The moving blade of an ironless linear motor must hold twelve nested coils, 3 mm thick in the slot, 5.2 mm over their end turns at the root and 65 mm long in all, and pass up to 72 N from them to an aluminium bar; z = 0 is the slot's mid-plane, y = 0 the blade's middle. Magnet faces lie at z ±2 up to x 18.5 and a fixed bar at x −7.5, while the coils span x −6.8 to 22; the aluminium bar, 74 mm long, has a forked groove from x 19 to 23.6, 3.4 mm high at its mouth and 6 mm inside, and is cut away above z −1 from y 16.5, where a sensor board and soldered leads lie. Leads leave at x 26, y 27.5, z 1.3 and 4.7, fixed walls, which reach out to x 18.5, stand at y ±37.5 when the carriage touches its stops and it may overrun by 3 mm, and 400 a year work at up to 80 °C.

Resin has to fill every space between the coils, insulate them and bond them to the bar. I pot the pack under vacuum in a shut mould, with epoxy and a ply of glass cloth on each face.

The blade is 3.4 mm thick: 3 mm of copper and a 0.2 mm skin on each side. That leaves 0.3 mm to each magnet row. Its tip is at x −7, 0.5 mm from the fixed bar.

The root is cast straight into the forked groove, so the shape holds it as well as the bond.

In the slot the blade is 68 mm long, though the root runs the bar's full 74 mm. The shorter part ends 3.5 mm before the walls at the stops, so a full overrun leaves 0.5 mm. At 69 mm the overrun would use up the whole gap, and any tolerance would bring the resin against the wall. Beyond the last coil there is still 1.5 mm of resin.

Resin also replaces the cut-away end of the bar and buries the board and the solder joints. Two 2.3 mm exits, 3 mm deep, let the lead bundles out.

The part in FreeCAD (millimetres):

```python
"""Blade. The resin round the coils and the Hall board. Its skin is closed round the coils, and holds a ply of glass cloth on each face"""

import FreeCAD as App
import Part
from FreeCAD import Vector

YOKE_T = 5.5
SPACER_H = 9
SLOT_Z = YOKE_T + SPACER_H / 2
POLE_PITCH = 7.5
OVERRUN = 3
END_GAP = 0.5  # what a full overrun leaves between the blade and the wall
CARRIAGE_L = 75
LEG_X = 26
WAY_Y = 27.5
MOTOR_WAY, HALL_WAY = (WAY_Y, 11.3), (WAY_Y, 15.2)  # the carriage's holes for the leads, z from the track's underside: power below, signals above
SLEEVE_BORE = 2.3
BAR_X, BAR_H, BAR_L = 19, 14, 74
BLADE_T, BLADE_TIP = 3.4, -7
BLADE_L = CARRIAGE_L - 2 * (OVERRUN + END_GAP)  # in the slot the blade ends short of the carriage
ROOT = [(19.9, BLADE_T / 2), (21.7, 3), (23.6, 2.2), (22.5, 0)]  # half of the Y that keys the blade in its bar, kept clear of the bar's screw threads
BLADE_SECTION = [(BLADE_TIP, BLADE_T / 2), *ROOT, *[(x, -z) for x, z in ROOT[-2::-1]], (BLADE_TIP, -BLADE_T / 2)]
MODULES = 4
NOTCH_Y, NOTCH_Z = 16.5, -1  # beyond its last screws the bar is cut down, and resin holds the Hall board and the leads' joints
EXITS = [(LEG_X, WAY_Y, z - SLOT_Z) for z in (MOTOR_WAY[1], HALL_WAY[1] - 0.5)]  # where the leads leave the resin, the Hall leads still rising
EXIT_L, LEAD_ROOMS = 3, {(3.4, 12, 3.2): (23.7, 23, 0.6), (2, 13.5, 2.6): (24.5, WAY_Y, 4.3)}  # size and middle, for phase and Hall leads
COIL_LEG, COIL_T, EYE_R = POLE_PITCH / 3, 3, 0.3
COIL_W, COIL_PITCH = POLE_PITCH + COIL_LEG, 2 * COIL_LEG
COIL_TIP, COIL_ROOT, EYE_TIP, EYE_ROOT = -6.8, 22, -1.8, 18
COIL_RISE = (21.6, 2.6)
COIL_YS = [COIL_PITCH * (i - (3 * MODULES - 1) / 2) for i in range(3 * MODULES)]
COILS = [App.Placement(Vector(0, y, 0), App.Rotation(Vector(1, 0, 0), 180 * (i % 2))) for i, y in enumerate(COIL_YS)]
LINK_W = 0.6  # what the wires from coil to coil take up in the resin
BOARD_SIZE = (6.4, 19, 0.4)
BOARD_AT = ((BAR_X + LEG_X) / 2, 27, COIL_RISE[1])
SENSORS = [(-0.9, COIL_YS[-1] + COIL_PITCH * i - BOARD_AT[1]) for i in (-1, 0, 1)]
BESIDE = 1
CAPACITORS, RESISTORS = [[(x + s * BESIDE, y + s * COIL_PITCH / 2) for x, y in SENSORS] for s in (-1, 1)]
THERMISTOR = (-0.9, -8.2)
BOARD_PARTS = {(3.5, 3, 1.2): SENSORS, (1.6, 0.8, 0.6): [*CAPACITORS, *RESISTORS, THERMISTOR]}
BOARD_HOLE, PAD_X = 0.7, 1.9
BOARD_PADS = [(PAD_X, y + s * COIL_PITCH / 4) for _, y in SENSORS for s in (-1, 1)]


def centred_box(size, middle):
    return Part.makeBox(*size, Vector(*middle) - Vector(*size) / 2)


def rounded_box(size, middle, radius):
    """A box with its upright edges rounded."""
    box = centred_box(size, middle)
    return box.makeFillet(radius, [e for e in box.Edges if e.BoundBox.ZLength > size[2] / 2])


def side_prism(points, half_width):
    """A profile of (x, z) points, extruded to both sides of y = 0."""
    corners = [Vector(x, -half_width, z) for x, z in points]
    return Part.Face(Part.makePolygon(corners + corners[:1])).extrude(Vector(0, 2 * half_width, 0))


def bar_end():
    """The part of the coil bar that resin replaces."""
    return Part.makeBox(LEG_X - BAR_X, BAR_L / 2 - NOTCH_Y, BAR_H / 2 - NOTCH_Z, Vector(BAR_X, NOTCH_Y, NOTCH_Z))


def make_coil():
    """The room that a coil fills."""
    half, legs = COIL_T / 2, (EYE_TIP + EYE_R, EYE_ROOT - EYE_R)
    outside = rounded_box((COIL_ROOT - COIL_TIP, COIL_W, 2 * COIL_T), ((COIL_TIP + COIL_ROOT) / 2, 0, 0), COIL_LEG)
    eye = rounded_box((EYE_ROOT - EYE_TIP, COIL_W - 2 * COIL_LEG, 2 * COIL_T), ((EYE_TIP + EYE_ROOT) / 2, 0, 0), EYE_R)
    # seen from the side
    profile = [(COIL_TIP, 0), (legs[0], 0), (legs[0], -half), (legs[1], -half), (legs[1], 0), (COIL_ROOT, 0),
               (COIL_ROOT, COIL_RISE[1]), COIL_RISE, (ROOT[0][0], half), (COIL_TIP, half)]
    return outside.cut(eye).common(side_prism(profile, COIL_W)).removeSplitter()


def make_hall_board():
    board = centred_box(BOARD_SIZE, (0, 0, BOARD_SIZE[2] / 2))
    return board.cut([Part.makeCylinder(BOARD_HOLE / 2, 3 * BOARD_SIZE[2], Vector(x, y, -BOARD_SIZE[2])) for x, y in BOARD_PADS])


coil, board = make_coil(), make_hall_board()
blade = side_prism(BLADE_SECTION, BAR_L / 2)
blade = blade.cut([
    centred_box((BAR_X - BLADE_TIP, OVERRUN + END_GAP, BLADE_T), ((BAR_X + BLADE_TIP) / 2, s * (BLADE_L + OVERRUN + END_GAP) / 2, 0))
    for s in (-1, 1)
])
blade = blade.fuse(bar_end()).removeSplitter()
blade = blade.cut([Part.makeCylinder(SLEEVE_BORE / 2, EXIT_L, Vector(*p), Vector(-1, 0, 0)) for p in EXITS])
blade = blade.cut([centred_box(size, middle) for size, middle in LEAD_ROOMS.items()])
blade = blade.cut([coil.transformed(place.toMatrix()) for place in COILS])
blade = blade.cut(centred_box((LINK_W, len(COILS) * COIL_PITCH, COIL_T + LINK_W), (COIL_ROOT, 0, 0)))
blade = blade.cut(board.translated(Vector(*BOARD_AT)))
blade = blade.cut([
    centred_box(size, (x, y, BOARD_SIZE[2] + size[2] / 2)).translated(Vector(*BOARD_AT))
    for size, spots in BOARD_PARTS.items()
    for x, y in spots
])

result = blade.removeSplitter()
Part.show(result)
```
